Design the shank of a sewing presser foot, 60,000 a year. Millimetres from needle and cloth:

- Machine cone: 14 back, 5.6 across at the top face, 40.5 up, narrowing 1 in 3 on diameter, 12 long.
- Lugs: 3.2 high, 3 gap, 8.2 back.
- Tab: 4 wide, to 7.4 left, underside 38.2 up; lifted with 100 N.
- Sole: rocks ±15° about 3.8 back, 4.6 up, in open seats 2.7 wide, 4.4 to 7.1 each side. One may carry 59 N. Its groove, 3.6 to 6.1 back, 8.5 wide, floor 1.3 up, must end the swing. A dish across the groove's front, R2.2 centred 3.8 back, 4.2 up, has room for a ball.
- Spring legs: press down 0.6 above the pivot, rising 6.5° backwards, to level the sole.
- Prism: rim 7.6 × 10.3 × 1.2, front left corner R2.5, centred 8.7 right, 13.4 back, underside 38.9 up; a wedge 3.8 deep below needs air.
- M3 × 5.5 thumbscrew: from behind, clamps a 2.5 to 3 cross rod.
- Label: 3.8 × 17, in front.

The shank joins a cone 14 mm back to a pivot only 3.8 mm back, so its stem leans forward 14° and ends in a curved shoe. It is one zinc die casting, parted down the middle with 1° of draft, then nickel plated.

The pivots are cast stubs, 2.5 mm across. With 59 N at one end, the stress at the root is 59 × 2.65 / 0.905 = 173 MPa, below zinc's yield of about 220. Flats 2.2 mm wide give the spring legs an arm to level the sole. A keel with 15° flanks lies almost flat against one wall of the groove at each stop.

The socket is cast 0.25 mm small all round and bored to fit the cone; a 13.5 mm deep cored hole clears its tip. The prism's rim rests on a ledge by 0.4 mm, over an open pocket. The 3.1 mm rod hole is in a boss behind the stem, so it doesn't weaken it, and leaves 3.6 mm of thread for the screw.

The part in CadQuery (millimetres):

```python
"""Shank."""

import cadquery as cq
from math import cos, degrees, radians, sin, tan

DRAFT = 1
PIVOT_Y, PIVOT_Z = 3.8, 4.6
STUB_END = 7
STUB_D, STUB_FILLET = 2.5, 0.2  # one stub bears the whole presser load when a hem lies under one side of the sole
STUB_FLAT = 0.6  # above the axis: so wide a flat lets the spring level the sole against dry friction
BALL_R, BALL_Z = 2, 4.2  # the ball under the barrel swings clear in the sole's dish
ROCK = 15  # each way, enough for a 4 mm seam
GROOVE_FRONT = 3.6
GROOVE_BACK = 6.1
KEEL_FRONT_DEPTH, KEEL_BACK_DEPTH = 3.15, 2.9  # under the pivot
LEG_SLOPE = 6.5
SILL_BACK = 8
TOP, HEAD_HALF, STEM_HALF, SHOE_HALF, EDGE_R = 40.5, 4.6, 2.9, 4.15, 0.35
CONE_Y, CONE_D, MOUTH_D, MOUTH_DEPTH = 14, 5.6, 6.5, 0.4
CONE_TAPER, CONE_DEPTH, CONE_STOCK = 1 / 3, 7.5, 0.25
CORE_D, CORE_DEPTH = 3, 13.5  # the taper runs out into this cored hole, which clears the cone's tip
LUG_X, LUG_Y, LUG_W, LUG_L, LUG_H = 2.45, 8.2, 1.9, 2.2, 3.2
TAB_END, TAB_W, TAB_T = 7.4, 4, 2.3
RIM_Y, RIM_BACK, RIM_T, RIM_END = 6.4, 8, 1.1, 13.7
LEAN, NECK_Z, KNEE_Y, KNEE_Z, KNEE_R, KNEE_TURN = 14, 24, 6.8, 7.3, 5, 45
NECK_Y = KNEE_Y + (NECK_Z - KNEE_Z) * tan(radians(LEAN))
STEM_FACE = [(6.5, 41.5, 0), (NECK_Y, NECK_Z, 7), (KNEE_Y, KNEE_Z, KNEE_R),
             (0, KNEE_Z - KNEE_Y / tan(radians(LEAN + KNEE_TURN)), 0), (0, 0, 0), (25, 0, 0), (25, 41.5, 0)]
STEM_FRONT = [(-HEAD_HALF, TOP, 0), (-HEAD_HALF, 33, 20), (-STEM_HALF, 22, 20), (-STEM_HALF, 4.5, 0),
              (STEM_HALF, 4.5, 0), (STEM_HALF, 29, 3), (HEAD_HALF, 33, 3), (HEAD_HALF, TOP, 0)]
STEM_SIDE = [(3.4, 42, 0), (3.4, 3, 0), (9.3, 3, 0), (11.2, 11, 20), (15.6, 25, 8), (20.4, 30.2, 5), (22, 37, 10), (22, 42, 0)]
BOX_TOP, BOX_END, BOX_BOTTOM = 40.1, 13.5, 27.9
BOX_FRONT = [(0, BOX_TOP, 0), (0, 25, 0), (STEM_HALF, 25, 0), (STEM_HALF, BOX_BOTTOM, 1.6),
             (12.2, BOX_BOTTOM + 0.15, 1.3), (BOX_END, 33, 10), (BOX_END, BOX_TOP, 0)]
BOX_SIDE = [(4, 42, 0), (4, 24, 0), (13, 24, 0), (19.8, 37, 6), (19.8, 42, 0)]  # its sloping back
SHOE_FRONT = [(-STEM_HALF, 10.2, 0), (-STEM_HALF, 9.1, 0.9), (-SHOE_HALF, 8.6, 0.6), (-SHOE_HALF, 0, 0),
              (SHOE_HALF, 0, 0), (SHOE_HALF, 8.6, 0.6), (STEM_HALF, 9.1, 0.9), (STEM_HALF, 10.2, 0)]
SHOE_Z = 4.5
SHOE_SIDE = [(4.7, 11, 0), (4.7, SHOE_Z, 0), (7.5, SHOE_Z, 0), (11.2, 6.8, 1), (11.2, 8.8, 0.5), (9.5, 11, 0)]
NOSE_Y, NOSE_BOTTOM, NOSE_TOP, ROLL_Y, ROLL_Z, ROLL_R, ROLL_W = 1.9, 3.05, 5, 3, 4.4, 1.3, 6
GUIDE_Y, GUIDE_Z, GUIDE_D = 15.7, 15.6, 3.1  # takes a seam guide's rod of 2.5 to 3
BOSS_HALF, BOSS_H, BOSS_L = 2.6, 2.5, 3.6
SPIGOT_D, BOSS_END = 4.8, 5.5  # room for 1.2 diameters of thread behind the guide hole
BOSS_SIDE = [(-5, 3.6, 0), (-5, -4.6, 0), (-2.2, -BOSS_H, 3), (BOSS_L, -BOSS_H, 1.2), (BOSS_L, BOSS_H, 1.2), (-2.5, BOSS_H, 2)]
GUIDE_AT = cq.Location((0, GUIDE_Y, GUIDE_Z), (-LEAN, 0, 0))
THREAD_AT = GUIDE_AT * cq.Location((0, BOSS_END, 0), (-90, 0, 0))
PRISM_AT = (8.7, 13.4, 38.9)
PRISM_W, PRISM_L, PRISM_T, PRISM_R, GLUE_GAP = 7.6, 10.3, 1.2, 0.8, 0.15
KEY_R = 2.5  # one corner is rounder, so that it fits only one way round
LEDGE = 0.4
POCKET = [(PRISM_AT, PRISM_W - 2 * LEDGE, PRISM_L - 2 * LEDGE), ((8.7, 13.2, 34), 6.6, 7.6), ((8.5, 12.5, 28.9), 6, 3.6)]
LABEL_R = 0.7
RECESS_W, RECESS_DEPTH, RECESS_BOTTOM, RECESS_TOP = 4.2, 0.2, 5.9, 22.6
THREAD_D = 3
MOUTH_SINK = THREAD_D + 0.7


def corner_arcs(corners, inset=0):
    """Start, middle, end and centre of the arc at each corner (x, y, radius), moved inward by the inset."""
    points = [cq.Vector(x, y, 0) for x, y, _ in corners]
    following = points[1:] + points[:1]
    winding = sum(a.cross(b).z for a, b in zip(points, following))
    arcs = []
    for i, (point, after) in enumerate(zip(points, following)):
        back = (points[i - 1] - point).normalized()
        ahead = (after - point).normalized()
        half = back.getAngle(ahead) / 2
        bisector = (back + ahead).normalized() * (1 / sin(half))
        shift = inset if ahead.cross(back).z * winding > 0 else -inset  # outer corners tighten, inner ones open
        corner = point + bisector * shift
        radius = corners[i][2] - shift if corners[i][2] else 0
        arcs.append((
            corner + back * (radius / tan(half)),
            corner + bisector * (radius * (1 - sin(half))),
            corner + ahead * (radius / tan(half)),
            corner + bisector * radius,
        ))
    return arcs


def outline(corners, plane="XY", inset=0):
    """A closed outline with rounded corners."""
    wire = cq.Workplane(plane)
    for i, (start, middle, end, _) in enumerate(corner_arcs(corners, inset)):
        wire = wire.lineTo(start.x, start.y) if i else wire.moveTo(start.x, start.y)
        if corners[i][2]:
            wire = wire.threePointArc((middle.x, middle.y), (end.x, end.y))
    return wire.close()


def tapered(plan, height, angle=DRAFT):
    """A plan drawn up from z = 0, with draft: flat walls, and cones at the rounded corners."""
    inset = height * tan(radians(angle))
    lift = cq.Vector(0, 0, height)
    low, high = corner_arcs(plan), corner_arcs(plan, inset)
    faces = [
        cq.Face.makeFromWires(outline(plan).val()),
        cq.Face.makeFromWires(outline(plan, inset=inset).translate(lift).val()),
    ]
    for i, (_, _, radius) in enumerate(plan):
        start, _, end, centre = low[i]
        after = (i + 1) % len(plan)
        wall = [end, low[after][0], high[after][0] + lift, high[i][2] + lift]
        faces.append(cq.Face.makeFromWires(cq.Wire.makePolygon(wall, close=True)))
        if radius:
            section = cq.Wire.makePolygon([centre, start, high[i][0] + lift, centre + lift], close=True)
            axis = (start - centre).cross(end - centre).normalized()
            turn = degrees((start - centre).getAngle(end - centre))
            wedge = cq.Solid.revolve(cq.Face.makeFromWires(section), turn, centre, centre + axis)
            faces.append(cq.Workplane(obj=wedge).faces("%CONE").val())
    return cq.Workplane(obj=cq.Solid.makeSolid(cq.Shell.makeShell(faces)))


def drafted(side, half):
    """A side view drawn out both ways from the die's parting at x = 0."""
    body = tapered(side, half).val().moved(cq.Plane.named("YZ").location)
    return cq.Workplane(obj=body).mirror("YZ", union=True)


def cast_body(front, side, back_radius=0):
    """What a front view and a side view have in common, with its back edges rounded."""
    body = drafted(side, RIM_END).intersect(outline(front, "XZ").extrude(-25))
    if back_radius:
        upright = body.edges("|Z").filter(lambda e: abs(e.Center().x) > 1)
        body = upright.edges(">Y").fillet(back_radius)
    return body


def keyed(width, length, radius):
    """Plan of the prism and of its seat."""
    x, y = width / 2, length / 2
    return [(-x, -y, KEY_R), (x, -y, radius), (x, y, radius), (-x, y, radius)]


def cone_r(depth):
    return (CONE_D - depth * CONE_TAPER) / 2


def socket_cone(bottom_r, top_r, depth):
    """A cone on the socket's axis, down from the top."""
    return cq.Solid.makeCone(bottom_r, top_r, depth, cq.Vector(0, CONE_Y, TOP - depth))


def label_recess():
    """The recess in the stem, open toward the front."""
    return (
        cq.Workplane("XZ", origin=(0, NECK_Y + 1, (RECESS_TOP + RECESS_BOTTOM) / 2))
        .rect(RECESS_W, RECESS_TOP - RECESS_BOTTOM)
        .extrude(30)
        .edges("|Y")
        .fillet(LABEL_R)
        .cut(outline(STEM_FACE, "YZ", inset=RECESS_DEPTH).extrude(RECESS_W, both=True))
    )


def stubs():
    """Both stubs about the x axis, with a fillet where they leave the barrel and a flat on top."""
    r = STUB_D / 2
    above = cq.Workplane("XY").box(3 * STUB_END, 2 * STUB_D, STUB_D, centered=(True, True, False))
    return (
        cq.Workplane("XY")
        .moveTo(0, 0)
        .lineTo(STUB_END, 0)
        .lineTo(STUB_END, r)
        .lineTo(SHOE_HALF + STUB_FILLET, r)
        .tangentArcPoint((-STUB_FILLET, STUB_FILLET))
        .lineTo(0, r + STUB_FILLET)
        .close()
        .revolve(360, (0, 0, 0), (1, 0, 0))
        .mirror("YZ", union=True)
        .cut(above.translate((0, 0, STUB_FLAT)))
    )


def shank_casting():
    """The shank as cast, with stock on the socket's wall."""
    rock, lean = tan(radians(ROCK)), tan(radians(DRAFT))
    front, back = (PIVOT_Y + (y - PIVOT_Y) / cos(radians(ROCK)) for y in (GROOVE_FRONT, GROOVE_BACK))
    keel_front = [(front + depth * rock, PIVOT_Z - depth, 0.3) for depth in (PIVOT_Z - NOSE_BOTTOM, KEEL_FRONT_DEPTH)]
    keel_back = [(back - depth * rock, PIVOT_Z - depth, 0.3) for depth in (KEEL_BACK_DEPTH, 0.6)]
    barrel = [(NOSE_Y, NOSE_TOP, 0.7), (NOSE_Y, NOSE_BOTTOM, 0.8), *keel_front, *keel_back, (SILL_BACK, SHOE_Z + 0.2, 0), (SILL_BACK, NOSE_TOP, 0)]
    rim = [(-HEAD_HALF, RIM_Y + HEAD_HALF * lean, 0.5), (0, RIM_Y, 0), (RIM_END, RIM_Y + RIM_END * lean, 0.5),
           (RIM_END, RIM_BACK, 0.5), (-HEAD_HALF, RIM_BACK, 0)]
    tab = (
        cq.Workplane("XY")
        .box(TAB_END - STEM_HALF, TAB_W, TAB_T, centered=(False, True, False))
        .edges()
        .fillet(0.5)
        .translate((-TAB_END, CONE_Y, TOP - TAB_T))
    )
    lug_plan = [(x * LUG_W / 2, y * LUG_L / 2, 0.6) for x, y in ((-1, -1), (1, -1), (1, 1), (-1, 1))]
    lug = tapered(lug_plan, LUG_H, 2 * DRAFT)
    roll = (
        cq.Workplane("YZ", origin=(-ROLL_W / 2, ROLL_Y, ROLL_Z))
        .circle(ROLL_R)
        .extrude(ROLL_W)
        .edges("%CIRCLE")
        .fillet(EDGE_R)
    )
    ball = cq.Workplane("XY", origin=(0, PIVOT_Y, BALL_Z)).sphere(BALL_R, angle1=-90, angle2=0)
    boss = drafted(BOSS_SIDE, BOSS_HALF).faces("|X").edges().fillet(0.5)
    spigot = cq.Workplane(cq.Plane(THREAD_AT)).circle(SPIGOT_D / 2).extrude(-BOSS_END)
    seat = tapered(keyed(PRISM_W + 2 * GLUE_GAP, PRISM_L + 2 * GLUE_GAP, PRISM_R), 2 * PRISM_T, -DRAFT)
    core = cq.Workplane(obj=socket_cone(CORE_D / 2, CORE_D / 2 + CORE_DEPTH * lean, CORE_DEPTH)).edges("<Z").fillet(0.8)
    sections = [outline(keyed(width, length, 0.5)).translate(place).val() for place, width, length in POCKET]
    pocket = cq.Workplane(obj=cq.Solid.makeLoft(sections, True)).edges("<Z").fillet(EDGE_R)

    # stem, prism box and shoe share one front face
    shank = (
        cast_body(STEM_FRONT, STEM_SIDE, 1.6)
        .union(cast_body(BOX_FRONT, BOX_SIDE, 1))
        .union(cast_body(SHOE_FRONT, SHOE_SIDE))
        .intersect(drafted(STEM_FACE, RIM_END))
    )
    face_edges = [shank.edges(cq.selectors.NearestToPointSelector((x, RIM_Y, TOP - 3))).val() for x in (-HEAD_HALF, BOX_END)]
    shank = shank.newObject(face_edges).fillet(EDGE_R)

    # rim, locating lugs and clamp tab
    shank = shank.union(outline(rim).extrude(RIM_T).translate((0, 0, TOP - RIM_T))).edges(">Z").fillet(EDGE_R)
    for x in (-LUG_X, LUG_X):
        shank = shank.union(lug.translate((x, LUG_Y, TOP)))
    shank = shank.edges(">Z").fillet(0.45)
    x, y = LUG_X + LUG_W / 2 + 0.1, LUG_L / 2 + 0.1
    lug_feet = cq.selectors.BoxSelector((-x, LUG_Y - y, TOP - 0.05), (x, LUG_Y + y, TOP + 0.05))
    shank = shank.edges(lug_feet).fillet(0.25).union(tab)

    # barrel with keel, roll, ball and flatted stubs
    shank = (
        shank.union(drafted(barrel, SHOE_HALF))
        .union(roll)
        .union(ball)
        .union(stubs().val().moved(cq.Location((0, PIVOT_Y, PIVOT_Z), (LEG_SLOPE, 0, 0))))
    )

    # guide boss
    shank = shank.union(boss.val().moved(GUIDE_AT)).union(spigot)

    # socket, prism seat, pocket and label recess
    return (
        shank.cut(core)
        .cut(socket_cone(cone_r(CONE_DEPTH) - CONE_STOCK, cone_r(0) - CONE_STOCK, CONE_DEPTH))
        .cut(socket_cone(MOUTH_D / 2 - 0.2, MOUTH_D / 2, MOUTH_DEPTH))
        .cut(seat.translate(PRISM_AT))
        .cut(pocket)
        .cut(label_recess())
    )


casting = shank_casting()
guide_hole = (
    cq.Workplane("YZ", origin=(-SHOE_HALF, GUIDE_Y, GUIDE_Z))
    .circle(GUIDE_D / 2)
    .extrude(2 * SHOE_HALF)
)
shank = (
    casting.cut(socket_cone(cone_r(CONE_DEPTH), cone_r(0), CONE_DEPTH))
    .cut(guide_hole)
    .copyWorkplane(cq.Workplane(cq.Plane(THREAD_AT)))
    .cskHole(THREAD_D, MOUTH_SINK, 90, BOSS_END)
)

result = shank
```
